We need the bare board that carries a quadcopter's control circuits and also stiffens its four arms. Origin at the craft's centre, nose toward -y.

Two shells clamp it. Their outline is an X on the diagonals, with hollows of 16.8 mm radius that come to 11 mm from the centre on the x and y axes, and rounds of 4.8 mm radius about each motor axis.

- Motor cans, 6.0 mm, pass through at x, y = ±16.5; each lifts up to 0.07 N.
- Canopy spigots, 2.3 mm across and 0.65 long, enter 16.4 mm out on the diagonals and must not come through.
- Shell loops stand 5.25 mm outboard of each motor axis. They pass the board's tips from below and spring out over canopy catches that reach 5.6 mm; once home, they are open in front of the tips.
- The camera's holder, 5 mm wide, reaches back to y -7.2. Shell cheeks 11 mm wide fill the nose back to y -10.3.
- Switch pegs, 0.75 mm, at x -8.5, y ±1.5.
- Leads: two of 0.4 mm per motor, two of 0.8 mm and one of 0.4 mm from the battery, and a 0.4 mm antenna.

Dry rooms; 200,000 a year.

A board that is also the frame saves a separate one, so it follows the shells' X. It is FR4, 0.8 mm thick, etched and routed. That is 0.15 mm more than the spigots' length, so they end inside it.

A 6.4 mm hole leaves 0.2 mm round each can, because the shells and not the board hold the motor. The ring round it is 1.6 mm wide at the sides. At the tip a lobe widens it to 2 mm and ends 0.05 mm short of the shell's loop. Routing to ±0.1 mm and 0.1 mm of play at the spigots can use that up and bring the tip to 5.4 mm. The loop still passes, because it springs out to 5.6 mm for the canopy's catch, and once home it leaves the tip free.

The spigots locate the board in 2.5 mm holes. The arm keeps 3.9 mm of width beside them; 0.07 N on the 6.9 mm lever to the motor gives about 1.2 MPa there.

The nose has a stepped notch: 11.4 mm wide for the cheeks, then 5.6 mm wide to y -6.9, which clears the camera's holder by 0.3 mm. Lead holes are 0.1 mm over the wires. Each motor's pair lies 19.2 mm out on the arm, just inboard of the can.

The model, in FreeCAD:

```python
"""Flight board."""

import math
import FreeCAD as App
import Part
from FreeCAD import Vector

MOTOR_PITCH = 33  # side of the square of motors
REACH = MOTOR_PITCH / math.sqrt(2)  # from the middle to a motor
ARMS = {"rear left": 45, "rear right": 135, "front right": 225, "front left": 315}
WAIST = 11  # from the middle to the hollow between two arms
WAIST_R = 16.8
POD_R, POD_BLEND = 4.8, 0.8
TIP_R, TIP_LOBE = 5.2, 3.3  # the board's lobe at each arm's tip
BOARD_T = 0.8
FIT = 0.1  # round a part that is only located
PLAY = 0.2  # at a routed edge, and where several parts stack up
SCREW_AT = 16.4  # along the arm
SPIGOT_D = 2.3
MOTOR_D = 6
LENS_Y = -13.3
BARREL_L = 3.8
HOLDER_W, HOLDER_L = 5, 2.3
HOLDER_BACK = LENS_Y + BARREL_L + HOLDER_L
SHELL_WALL = 0.7
CHEEK_W = 11
SWITCH_X = -9.8
SWITCH_W = 2.6
PEG_PITCH = 3
PEG_HOLE = 0.9
LEAD_HOLE, CELL_LEAD_HOLE = 0.5, 0.9
LEAD_AT, LEAD_APART = 19.2, 1.5  # the motor's two holes in each arm
LEAD_SIDE = {"plus": -1, "minus": 1}
CELL_HOLES = {"plus": (-8.7, 5.7), "minus": (-8.7, -5.7)}
THERMISTOR_HOLE = (-7, -5.7)
ANTENNA_AT = (9.4, -4)


def turn(point, angle):
    """The point turned about the board's middle."""
    return App.Rotation(Vector(0, 0, 1), angle).multVec(point)


def pods():
    """The four motor axes."""
    return [on_arm(arm, REACH) for arm in ARMS]


def screw_places():
    return [on_arm(arm, SCREW_AT) for arm in ARMS]


def on_arm(arm, along, across=0.0, height=0.0):
    """A point so far along an arm from the middle, and so far to its left."""
    return turn(Vector(along, across, height), ARMS[arm])


def lead_hole(arm, pole):
    return on_arm(arm, LEAD_AT, LEAD_SIDE[pole] * LEAD_APART / 2)


def peg_holes():
    return [(SWITCH_X + SWITCH_W / 2, side * PEG_PITCH / 2) for side in (1, -1)]


def meet(c1, r1, c2, r2):
    """Where two circles cross, to the left of the way from c1 to c2."""
    way = c2 - c1
    d = way.Length
    along = (d**2 + r1**2 - r2**2) / (2 * d)
    across = math.sqrt(r1**2 - along**2)
    return c1 + way * (along / d) + Vector(-way.y, way.x, 0) * (across / d)


def toward(centre, point, radius):
    """The point of a circle that lies toward another point."""
    return centre + (point - centre) * (radius / (point - centre).Length)


def arc(centre, radius, start, end):
    """The shorter arc from start to end."""
    return Part.Arc(start, toward(centre, (start + end) * 0.5, radius), end)


def flip(point):
    """The point on the other side of the arm."""
    return Vector(point.x, -point.y, point.z)


def outline():
    """The board's edge, drawn arm by arm from an arm along x."""
    pod = Vector(REACH, 0, 0)
    tip = Vector(REACH + TIP_R - TIP_LOBE, 0, 0)
    waist = turn(Vector(WAIST + WAIST_R, 0, 0), -45)
    blend = meet(waist, WAIST_R - POD_BLEND, pod, POD_R + POD_BLEND)
    neck = toward(waist, blend, WAIST_R)
    shoulder = toward(pod, blend, POD_R)
    lobe = meet(tip, TIP_LOBE, pod, POD_R)
    arcs = [
        arc(blend, POD_BLEND, neck, shoulder),
        arc(pod, POD_R, shoulder, lobe),
        arc(tip, TIP_LOBE, lobe, flip(lobe)),
        arc(pod, POD_R, flip(lobe), flip(shoulder)),
        arc(flip(blend), POD_BLEND, flip(shoulder), flip(neck)),
        arc(flip(waist), WAIST_R, flip(neck), turn(neck, 90)),
    ]
    edges = []
    for angle in ARMS.values():
        for a in arcs:
            edges.append(a.toShape().rotated(Vector(0, 0, 0), Vector(0, 0, 1), angle))
    return Part.Wire(edges)


def notch(width, back):
    """A cutter with rounded corners that runs forward from back."""
    box = Part.makeBox(width, 6, BOARD_T + 2, Vector(-width / 2, back - 6, -1))
    upright = [e for e in box.Edges if e.BoundBox.ZLength > BOARD_T + 1]
    return box.makeFillet(0.5, upright)


def hole(spot, radius):
    return Part.makeCylinder(radius, BOARD_T + 2, Vector(spot[0], spot[1], -1))


board = Part.Face(outline()).extrude(Vector(0, 0, BOARD_T))
board = board.cut(notch(CHEEK_W + 2 * PLAY, -WAIST + SHELL_WALL + 0.2))  # notch for the nose
board = board.cut(notch(HOLDER_W + 2 * (FIT + PLAY), HOLDER_BACK + FIT + PLAY))

holes = [hole(spot, MOTOR_D / 2 + PLAY) for spot in pods()]
holes += [hole(spot, SPIGOT_D / 2 + FIT) for spot in screw_places()]
for spots, size in (([lead_hole(arm, pole) for arm in ARMS for pole in LEAD_SIDE], LEAD_HOLE), (CELL_HOLES.values(), CELL_LEAD_HOLE),
                    (peg_holes(), PEG_HOLE), ([THERMISTOR_HOLE, ANTENNA_AT], LEAD_HOLE)):
    holes += [hole(spot, size / 2) for spot in spots]
board = board.cut(holes)

result = board
Part.show(result)
```
